A small desk robot that pupils screw together stands on two of these rails. Measure from the front end, and down from the top face, which lies 10 mm above the desk.

- Length 100 mm, between two flat cross links. An M4 x 6 screw comes through each 2 mm link from outside, on the rail's centreline, 5.8 mm below the top.
- A column (on one rail only) and two standoffs sit on top, held by M4 x 6 screws from below at 10, 26, 42 and 90 mm. Heads are 7.6 mm across corners and 2.5 mm high, bevelled over the first 0.6 mm from a 5.6 mm seat, and turned with a 2.5 mm key. They must not touch the desk.
- For other builds, M4 screws must also pass the top and both sides every 16 mm from 10 mm on.
- Pupils tighten to 1 N m, a pull of 1.25 kN.
- No more than 20 g, with no open corners for fingers.
- 10,000 a year.

Heads that must turn inside the rail and stay off the desk call for a trough, open below. I make it 12 mm wide in 2 mm sheet: the 8 mm inside leaves 0.2 mm each side of a head, and the heads end 5.5 mm above the desk.

The link screws need something to bite at the ends, so the ends are closed and tapped M4. Two millimetres give 2.9 turns. The annealed metal strips at an estimated 2.2 kN, against 1.25 kN.

Drawing 5052 closes the corners without seams, and 10,000 a year carries the die. The strip is drawn twice with an anneal between, then restruck to 3 mm radii outside and 1 mm inside. That inside radius is tight, so the die needs a tryout. Six 4.2 mm holes in the top and six in each side, 16 mm apart, take the other screws. The rail weighs about 13 g, where a solid bar of that size would be about 32 g.

The model, in CadQuery:

```python
"""Rail, upside down: the outer face of its web, which is the top in use, lies on z = 0, and the open side looks up.
x = 0 is the middle of its length, and the front end is at x = -50."""

import cadquery as cq

GRID = 8
PITCH = 2 * GRID
M4 = 4
M4_CLEAR = 4.2
SHEET = 2  # each end takes nearly three turns of M4
BEAM_H = 10
BEAM_END = 10  # end face to the first hole
RAIL_L, RAIL_W = 100, 12
RAIL_R = 3  # outside, along its edges and round its ends
RAIL_ROW = 5.8  # web to the holes in sides and ends


def beam_stations(length):
    """Places of the holes along the rail, from its middle."""
    count = round((length - 2 * BEAM_END) / PITCH) + 1
    return [BEAM_END - length / 2 + i * PITCH for i in range(count)]


def rail_body(inset=0, height=BEAM_H):
    """The rail as a solid, with its web on z = 0; inset by the sheet, the room inside it."""
    return (
        cq.Workplane("XY")
        .workplane(offset=inset)
        .rect(RAIL_L - 2 * inset, RAIL_W - 2 * inset)
        .extrude(height - inset)
        .edges("|Z")
        .fillet(RAIL_R - inset)
        .faces("<Z")
        .edges()
        .fillet(RAIL_R - inset)
    )


web_holes = (
    cq.Workplane("XY")
    .pushPoints([(x, 0) for x in beam_stations(RAIL_L)])
    .circle(M4_CLEAR / 2)
    .extrude(SHEET)
)
side_holes = (
    cq.Workplane("XZ")
    .pushPoints([(x, RAIL_ROW) for x in beam_stations(RAIL_L)])
    .circle(M4_CLEAR / 2)
    .extrude(RAIL_W / 2, both=True)
)
end_holes = (
    cq.Workplane("YZ")
    .center(0, RAIL_ROW)
    .circle(M4 / 2)
    .extrude(RAIL_L / 2, both=True)
)

result = (
    rail_body()
    .cut(rail_body(SHEET))
    .cut(web_holes)
    .cut(side_holes)
    .cut(end_holes)
)
```
